The first cell's negative plates need one outlet to the battery's terminal. Draw it joined, with its tip melted into the terminal.

Datum: mid-cell on the lugs' centreline, where they enter. Six lugs, 0.65 mm thick and 20 mm wide, stand at x = ±2.2, ±6.6 and ±9.7 mm. They reach 3.5 mm up, the outer two 3.2 mm. The cell walls are at x = ±12.4 mm.

The terminal's bushing is centred at x = -0.5, y = 2 mm. It starts 6.9 mm up. Its bore narrows from 12.2 mm to 10.8 mm at 20.35 mm, where a cup 4 mm deep opens to 13 mm. The melted tip must fill the cup.

The current is 380 A for 30 s. First sets are dry, with a zinc bushing; the shop casts no lead. We build 200,000 batteries a year, with one each.

I cast strap and post in one piece on to the six lugs, so the only later joint is at the terminal. The solid post is poured in a gravity die, in brass for the dry sets. Brass melts far above the zinc bushing, so these sets cannot prove the weld; samples in lead must.

The strap is 24 x 23 x 5.5 mm. It leaves 1.9 mm of metal outside the outer lugs and 0.4 mm to the cell walls.

The post tapers by 1° a side, from 11 mm at its foot to 10.5 mm at the cup. This gives draft and lets it find the flared bore, with 0.15 mm of play at the top. Its 87 mm² carries 380 A at 4.4 A/mm². A 0.5 mm fillet eases the corner at the strap.

The head fills the cup, 4 mm high and 13 mm across. To supply nearly all of that metal, the tip is cast about 6.1 mm long above the cup's floor, or 2.1 mm proud.

CAD program (build123d, mm):

```python
"""Negative post."""

from math import copysign, hypot, radians, tan
from build123d import *

HEIGHT = 175
DRAFT, DIE_DRAFT, CORE_DRAFT = 0.5, 1, 2
POCKET_R = 1
ROOT_R = 0.5
FLOOR = 3
CEILING = 158
BOND_TOP = 0.5
RIM = CEILING - BOND_TOP
CELLS = 6
PITCH = 26.2
PARTITION = 1.2
CELL_L = PITCH - PARTITION
CELL_X = [(i - (CELLS - 1) / 2) * PITCH for i in range(CELLS)]
POSITIVES = 5
POS_T = 1.2
NEG_T = 0.9
MAT_T = 1.2
PLATE_H = 132
LUG_W = 20
LUG_H = 10
LUG_Y = 28
POS_GRID_T = 0.9
NEG_GRID_T = 0.65
CRANK = 1.3
CRANK_H = 2.5
CRANK_LOSS = hypot(CRANK, CRANK_H) - CRANK_H
PLATE_Z = FLOOR + MAT_T + NEG_T / 2
STACK = CELL_L - 2 * (RIM - PLATE_Z) * tan(radians(DRAFT))
MAT_GAP = (STACK - POSITIVES * POS_T) / (POSITIVES + 1) / 2 - NEG_T / 2
PLATE_PITCH = POS_T + NEG_T + 2 * MAT_GAP
POS_X = [(i - (POSITIVES - 1) / 2) * PLATE_PITCH for i in range(POSITIVES)]
NEG_X = [(i - POSITIVES / 2) * PLATE_PITCH for i in range(POSITIVES + 1)]
STRAP_W = 23
STRAP_T = 5.5
LUG_IN = 3.5
STRAP_Z = PLATE_Z + PLATE_H + LUG_H - LUG_IN
POST_D, POST_BEVEL, POST_STRAP_L = 10.5, 1, 24
DECK_H = 14
LAND = 1
WELL_W = 21
LEDGE = HEIGHT - DECK_H
COVER_FRONT = -37.5
TERMINAL_X = 66
SEAT = 1
COLLAR_H = 7.5
CUP_D = 13
CUP_H = 4
SEAT_Z = LEDGE - SEAT
WELL_Y = COVER_FRONT + LAND + WELL_W / 2
BASE = (Align.CENTER, Align.CENTER, Align.MIN)


def slope(height, angle=DRAFT):
    return height * tan(radians(angle))


def fanned(x):
    """Where a plate stands in its cell: the nearer to a wall, the more of the wall's draft it takes."""
    return Pos(x, 0, PLATE_Z) * Rot(Y=DRAFT * x / NEG_X[-1])


def cranked(x):
    """Where a lug's end stands off its plate."""
    return Pos(-copysign(CRANK, x), 0, -CRANK_LOSS) if x in (NEG_X[0], NEG_X[-1]) else Pos()


def lugs(positive=None, negative=None):
    """The lug ends that a strap is cast on to; each polarity is given by the middle of its cell."""
    with BuildPart() as ends:
        for middle, places, thickness in ((positive, POS_X, POS_GRID_T), (negative, NEG_X, NEG_GRID_T)):
            if middle is not None:
                with Locations([Pos(middle, 0, -STRAP_Z) * fanned(x) * cranked(x) for x in places]):
                    Box(thickness, LUG_W, PLATE_H + LUG_H, align=BASE)
        split(bisect_by=Plane.XY)
    return ends.part


burnt = True
lug_ends = lugs(negative=0)
side = -1
burnt = burnt

height = SEAT_Z + COLLAR_H - CUP_H - STRAP_Z - STRAP_T
stock = CUP_H * (CUP_D / POST_D) ** 2
with BuildPart() as bar:
    with BuildSketch():
        RectangleRounded(POST_STRAP_L, STRAP_W, POCKET_R)
    extrude(amount=STRAP_T, taper=DIE_DRAFT)
    with Locations((side * (TERMINAL_X - CELL_X[-1]), WELL_Y + LUG_Y, STRAP_T)):
        Cone(POST_D / 2 + slope(height, DIE_DRAFT), POST_D / 2, height, align=BASE)
        fillet(bar.edges(Select.LAST).filter_by(GeomType.CIRCLE).sort_by(Axis.Z)[0], ROOT_R)
        with Locations((0, 0, height)):
            if burnt:
                Cone(CUP_D / 2 - slope(CUP_H, CORE_DRAFT), CUP_D / 2, CUP_H, align=BASE)
            else:
                Cone(POST_D / 2, POST_D / 2 - slope(stock, DIE_DRAFT), stock, align=BASE)
                chamfer(bar.edges().sort_by(Axis.Z)[-1], POST_BEVEL)
    add(lug_ends, mode=Mode.SUBTRACT)

result = bar.part
```
